This part joins a prosthetic hand to its quick-disconnect wrist, and is the bright collar that one sees there. Needed: 120 a year.

Distances run from its front face, toward the fingers.
- Collar: 50 mm diameter, 7 mm wide. Behind it a rubber glove's 2 mm lip grips on 44 mm.
- Coupling: 40 mm diameter, seated at 13.3 mm, with three M3 screws on a 21 mm circle that reach about 6 mm past the seat.
- Electrical socket: 14 mm diameter, on the axis up to 20 mm; its leads go on toward the fingers.
- The hand's plate starts at 20.1 mm. Its face lies 9 mm to the palm side of the axis. It has four M3 screws, at 24 and 32 mm, 10 mm to each side, which reach 6 mm past that face.
- Loads on the hand: 880 N push, 440 N pull, and 110 N sideways at 94 mm.

Nearly everything here is round and on one axis, so I turn it from 6061-T6 and mill only the seat for the plate.

The front is a cup, 40 mm inside and 13.3 mm deep. Behind the collar its wall is 2 mm, which gives the glove its 44 mm. Then it steps down to a 32 mm hub. The threads for the coupling's screws go 7 mm deep from the cup's floor into this hub, with 4 mm of metal outside them.

The hub runs to 36 mm, so that the last plate screws have metal beyond them. From 20 mm on, it is milled flat 9 mm below the axis. The flat is 26 mm wide, and all of it bears on the plate.

The push is shared by four screws, 220 N each. The sideways load pries the plate off about the flat's end and puts about 300 N on each of the outer two. Their threads are 7.5 mm deep and stay 1.6 mm clear of the 14.1 mm bore for socket and leads.

CAD program (CadQuery, mm):

```python
"""Wrist ring."""

import cadquery as cq

WRIST_D = 50
SOCKET_D = 14
COUPLING_D = 40
COUPLING_X = (3.2, 10, 13.3)
CAGE_SCREW_R = 10.5
COUPLING_THREAD = 7
RING_WIDTH, HUB_BELL, HUB_D, HUB_LENGTH, HUB_FLAT_X, HUB_THREAD = 7, (44, 16), 32, 36, 20, 7.5  # bell: diameter, end
CHASSIS_TOP = -9
HUB_SCREWS = [(x, y) for x in (24, 32) for y in (-10, 10)]
GLUE = 0.1

# profile: (x, r)
WRIST_RING = [
    (0, COUPLING_D / 2 + 0.5),
    (0, WRIST_D / 2 - 0.5),
    (0.5, WRIST_D / 2),
    (RING_WIDTH - 0.3, WRIST_D / 2),
    (RING_WIDTH, WRIST_D / 2 - 0.3),
    (RING_WIDTH, HUB_BELL[0] / 2),
    (HUB_BELL[1], HUB_BELL[0] / 2),
    (HUB_BELL[1], HUB_D / 2),
    (HUB_LENGTH - 0.5, HUB_D / 2),
    (HUB_LENGTH, HUB_D / 2 - 0.5),
    (HUB_LENGTH, (SOCKET_D + GLUE) / 2),
    (COUPLING_X[2], (SOCKET_D + GLUE) / 2),
    (COUPLING_X[2], COUPLING_D / 2),
    (0.5, COUPLING_D / 2),
]

ring = cq.Workplane("XY").polyline(WRIST_RING).close().revolve(360, (0, 0, 0), (1, 0, 0))

# flat under the hub, where the chassis sits
flat = cq.Workplane("XY", origin=(HUB_FLAT_X, 0, -20)).box(
    50 - HUB_FLAT_X, 40, CHASSIS_TOP + 20, centered=(False, True, False)
)

hub_screws = (
    cq.Workplane("XY", origin=(0, 0, CHASSIS_TOP))
    .pushPoints(HUB_SCREWS)
    .circle(3 / 2)
    .extrude(HUB_THREAD)
)

cage_screws = (
    cq.Workplane("YZ", origin=(COUPLING_X[2], 0, 0))
    .polarArray(CAGE_SCREW_R, 90, 360, 3)
    .circle(3 / 2)
    .extrude(COUPLING_THREAD)
)

result = ring.cut(flat).cut(hub_screws).cut(cage_screws)
```
